- Right rear quarter of a mobile robot's base cover, with a view slot for a laser scanner.
- Datum: floor under the base's centre; x rearward, y right, z up.
- Outer faces at x = 400 and y = 260, corner radius 70. Bumper top z = 45, deck underside z = 225. The left half meets it at y = 0.
- The front cover, 3 mm sheet, ends at x = 84 with its inner face at y = 257.
- M4 threads at x = 73 in tabs faced at y = 254, and at y = 65 in tabs faced at x = 397; both at z = 56 and 211.
- Scanner head: 64 mm across at x = 335, y = 0, from z = 110 to 154. It needs 220 degrees of clear view to the rear.
- Corner lamp: 14 mm high, centred at z = 92, 158 wide along the top and 138 along the foot, seen along the corner's diagonal.
- Comes off for service; 40 a year.

The slot decides the process. It runs round the corner, ends in a sloping ramp and undercuts the wall, so rolled sheet can't give it, and 40 a year don't pay for a mould. I sinter the cover in PA12, in one piece with the slot's floor, roof and ramp, all about 3 mm thick, then sand and paint it.

The slot is open from z = 116 to 157. Its ramp climbs at 36 degrees and is swept back by 22 degrees, which leaves the scanner 250 degrees. The outer lip has an 8 mm bevel. Half of a 68 mm hole in the floor clears the scanner's head by 2 mm.

At the front a 3 mm lap reaches 22 mm behind the neighbouring cover and fills the gap to the tabs, so the same two screws clamp both covers. All screw holes are slots of 8.5 x 5.5, which take up errors of 2.25 mm along the wall between holes and threads. The tabs behind the side and the tail set the cover's place lengthwise and across, so only the seams over the bumper and under the deck can be evened out, by 0.75 mm up or down.

CAD program (FreeCAD, mm):

```python
"""Rear cover right."""

import FreeCAD as App
import Part
from FreeCAD import Vector
from math import cos, radians, sin, tan

BASE_L, BASE_W, BASE_R = 800, 520, 70
DECK_Z, DECK_T = 230, 5
COVER_Z, WALL, SEAM = 46, 3, 0.3
COVER_SPLIT, COVER_GAP, DECK_GAP = 85, 2, 1
COVER_SLOT = (8.5, 5.5)
COVER_SCREW_X, COVER_SCREW_Z = (-205, 73), (56, 211)
END_SCREW_Y = 65  # in the nose and the tail
LAP_X, LAP_Z = (62, 103), (47, 216)
SLOT_FLOOR, SLOT_ROOF, SLOT_BEVEL, SLOT_BLEND = 116, 157, 8, 30
RAMP_X, RAMP_ANGLE = 125, 36
SLOT_FAN = 22  # the ramps sweep back to the scanner and leave it 250 degrees of view
LAMP_REAR_Z, LAMP_H, LAMP_TOP_HALF, LAMP_LOW_HALF = 92, 14, 79, 69
FRAME_TOP = DECK_Z - DECK_T
SCANNER_X = 335
SCANNER_HEAD = 64
FRONT = Vector(-1, 0, 0)
RIGHT = Vector(0, 1, 0)


def base_block(inset, z, top):
    """The left half of the base's outline, from z up to top."""
    block = Part.makeBox(BASE_L - 2 * inset, BASE_W / 2 - inset, top - z,
                         Vector(inset - BASE_L / 2, inset - BASE_W / 2, z))
    corners = [e for e in block.Edges if e.BoundBox.ZLength > 1 and e.CenterOfMass.y < -1]
    return block.makeFillet(BASE_R - inset, corners)


def slot_profile(offset, top):
    """The scanner slot as seen on the left wall, widened by an offset."""
    angle = radians(RAMP_ANGLE)
    floor, slope, ramp = SLOT_FLOOR - offset, tan(angle), RAMP_X - offset / sin(angle)
    y = -BASE_W / 2
    x = ramp + (SLOT_ROOF - floor) / slope  # where the ramp would meet the floor
    r = SLOT_BLEND + offset
    t = r * tan(angle / 2)

    ramp_top = Vector(ramp + (SLOT_ROOF - top) / slope, y, top)
    blend_top = Vector(x - t * cos(angle), y, floor + t * sin(angle))
    blend_mid = Vector(x + t - r * sin(angle / 2), y, floor + r - r * cos(angle / 2))
    blend_end = Vector(x + t, y, floor)
    floor_end = Vector(BASE_L, y, floor)
    top_end = Vector(BASE_L, y, top)
    return Part.Face(Part.Wire([
        Part.LineSegment(ramp_top, blend_top).toShape(),
        Part.Arc(blend_top, blend_mid, blend_end).toShape(),
        Part.LineSegment(blend_end, floor_end).toShape(),
        Part.LineSegment(floor_end, top_end).toShape(),
        Part.LineSegment(top_end, ramp_top).toShape(),
    ]))


def is_upright(face):
    u0, u1, v0, v1 = face.ParameterRange
    return abs(face.normalAt((u0 + u1) / 2, (v0 + v1) / 2).z) < 0.01


def base_skin(inset):
    """The left half of the base as one solid, with the scanner slot; with an inset, the room inside the covers."""
    floor, roof = SLOT_FLOOR - inset, SLOT_ROOF + inset
    fan = Vector(sin(radians(SLOT_FAN)), cos(radians(SLOT_FAN)), 0)

    slot = slot_profile(inset, SLOT_ROOF + 40).translated(fan * -BASE_W).extrude(fan * (2 * BASE_W))
    skin = base_block(inset, COVER_Z, SLOT_ROOF + 30).cut(slot)

    outer = [f for f in skin.Faces if is_upright(f) and f.CenterOfMass.y < -1]
    lip = [e for f in outer for e in f.Edges
           if floor - 0.1 < min(v.Z for v in e.Vertexes) < SLOT_ROOF]
    skin = skin.makeChamfer(SLOT_BEVEL, lip)

    above = Part.makeBox(2 * BASE_L, 2 * BASE_W, 100, Vector(-BASE_L, -BASE_W, roof))
    skin = skin.cut(above)
    return skin.fuse(base_block(inset, roof, FRAME_TOP - DECK_GAP)).removeSplitter()


def rear_lamp(gap):
    """A corner lamp as seen along the corner's diagonal, which is the way that its lens goes in."""
    h = LAMP_H / 2 + gap
    points = [(-LAMP_TOP_HALF - 2 * gap, h), (-LAMP_LOW_HALF - gap, -h),
              (LAMP_LOW_HALF + gap, -h), (LAMP_TOP_HALF + 2 * gap, h)]
    out = Vector(1, -1, 0).normalize()
    along = Vector(1, 1, 0).normalize()
    origin = Vector(BASE_L / 2 - BASE_R, BASE_R - BASE_W / 2, LAMP_REAR_Z) + out * 10
    corners = [origin + along * u + Vector(0, 0, v) for u, v in points]
    return Part.Face(Part.makePolygon(corners + corners[:1])).extrude(out * BASE_R)


def cover_slots(points, along, way, depth):
    """Level slots for a cover's screws."""
    length, width = COVER_SLOT
    r = width / 2
    up = Vector(0, 0, r)
    slots = []
    for p in points:
        a = p - along * (length / 2 - r)
        b = p + along * (length / 2 - r)
        wire = Part.Wire([
            Part.LineSegment(a + up, b + up).toShape(),
            Part.Arc(b + up, b + along * r, b - up).toShape(),
            Part.LineSegment(b - up, a - up).toShape(),
            Part.Arc(a - up, a - along * r, a + up).toShape(),
        ])
        slots.append(Part.Face(wire).extrude(way * depth))
    return slots


def make_rear_cover_left():
    """One piece with the scanner's slot and its bevel."""
    cover = base_skin(0).cut(base_skin(WALL))
    cover = cover.common(Part.makeBox(BASE_L, BASE_W, BASE_L,
                                      Vector(COVER_SPLIT + COVER_GAP / 2, -COVER_GAP / 2 - BASE_W, 0)))

    # the front cover's two screws at the seam clamp this lap
    lap = Part.makeBox(LAP_X[1] - LAP_X[0], WALL, LAP_Z[1] - LAP_Z[0],
                       Vector(LAP_X[0], -BASE_W / 2 + WALL, LAP_Z[0]))
    lap = lap.makeFillet(3, [e for e in lap.Edges if e.BoundBox.YLength > 1])
    cover = cover.fuse(lap).removeSplitter()

    cuts = [rear_lamp(SEAM)]
    cuts.append(Part.makeCylinder((SCANNER_HEAD + 4) / 2, WALL, Vector(SCANNER_X, 0, SLOT_FLOOR - WALL)))
    cuts += cover_slots([Vector(COVER_SCREW_X[1], -BASE_W / 2, z) for z in COVER_SCREW_Z],
                        Vector(1, 0, 0), RIGHT, 2 * WALL)
    cuts += cover_slots([Vector(BASE_L / 2, -END_SCREW_Y, z) for z in COVER_SCREW_Z],
                        Vector(0, 1, 0), FRONT, WALL)
    for c in cuts:
        cover = cover.cut(c)
    return cover.removeSplitter()


part = make_rear_cover_left()

result = part.mirror(Vector(0, 0, 0), Vector(0, 1, 0))
Part.show(result)
```
